Under the robot, two metal contacts meet the sprung pins of a floor dock, at 5 V and 2 A. This is one of them; the other is the same piece turned half a turn. 100,000 a year.

Datum is the middle of the robot's flat underside: x sideways, y back, z up. The floor is 1.8 mm thick, with an opening from x 12.7 to 21.8 and y 7.7 to 18.3. The contact face should lie level with the underside. A boss at (9, 13) has its top at z 6.5 and takes a 2.2 mm screw. A plastic backing, held by the same screw, clamps the contact on the boss and props its face from above. A 1 mm wire is soldered on between the boss and the middle.

The two contacts must never touch. Expect wet floors, mopping and thousands of dockings.

One strip of brass does everything: face, riser and fixing tab. C260 bends and solders well. Nickel and gold over it keep the contact clean on wet floors.

The piece is stamped from 0.46 mm strip and bent twice, with an inside radius of 0.5 mm, about its own thickness. At 10 mm wide, it has 0.3 mm of play at each side of the opening.

The face reaches from x 21.5 in to the riser at x 13. The riser lifts the tab 6.5 mm, onto the boss. The face itself needs no spring, since the backing props it and the dock's pins do the moving.

The tab has a 2.5 mm hole for the screw and a 1.2 mm hole that holds the wire for soldering. It stops 2 mm short of the middle, which leaves 4 mm between the two contacts.

The model, in build123d:

```python
"""Charging pad. The origin lies on the underside at the brief's (23, 13); x runs in toward the robot's middle, y forward and z up.

FLAT_Z and PAD_TAB_Z are levels counted from 60 mm above the underside.
"""

from build123d import *

CLEAR_D = 2.5
FLAT_Z = -60
PAD_T, PAD_W, PAD_FROM, PAD_RISER_X, PAD_TO, PAD_SCREW_X, PAD_TAB_Z, PAD_BEND_R = 0.46, 10, 1.5, 9.5, 21, 14, -53.5, 0.5
PAD_WIRE_X = 19
PAD_WIRE_D = 1.2

rise, near, far = PAD_TAB_Z - FLAT_Z, PAD_RISER_X, PAD_RISER_X + PAD_T
with BuildPart() as pad:
    with BuildSketch(Plane.XZ) as section:
        Polygon((PAD_FROM, 0), (far, 0), (far, rise), (PAD_TO, rise), (PAD_TO, rise + PAD_T), (near, rise + PAD_T), (near, PAD_T), (PAD_FROM, PAD_T), align=None)
        for corner, radius in (((near, PAD_T), PAD_BEND_R), ((far, rise), PAD_BEND_R), ((far, 0), PAD_BEND_R + PAD_T), ((near, rise + PAD_T), PAD_BEND_R + PAD_T)):
            fillet(section.vertices().sort_by_distance((*corner, 0))[0], radius)
    extrude(amount=PAD_W / 2, both=True)
    with Locations((PAD_SCREW_X, 0, rise)):
        Hole(CLEAR_D / 2)
    with Locations((PAD_WIRE_X, 0, rise)):
        Hole(PAD_WIRE_D / 2)

result = pad.part
```
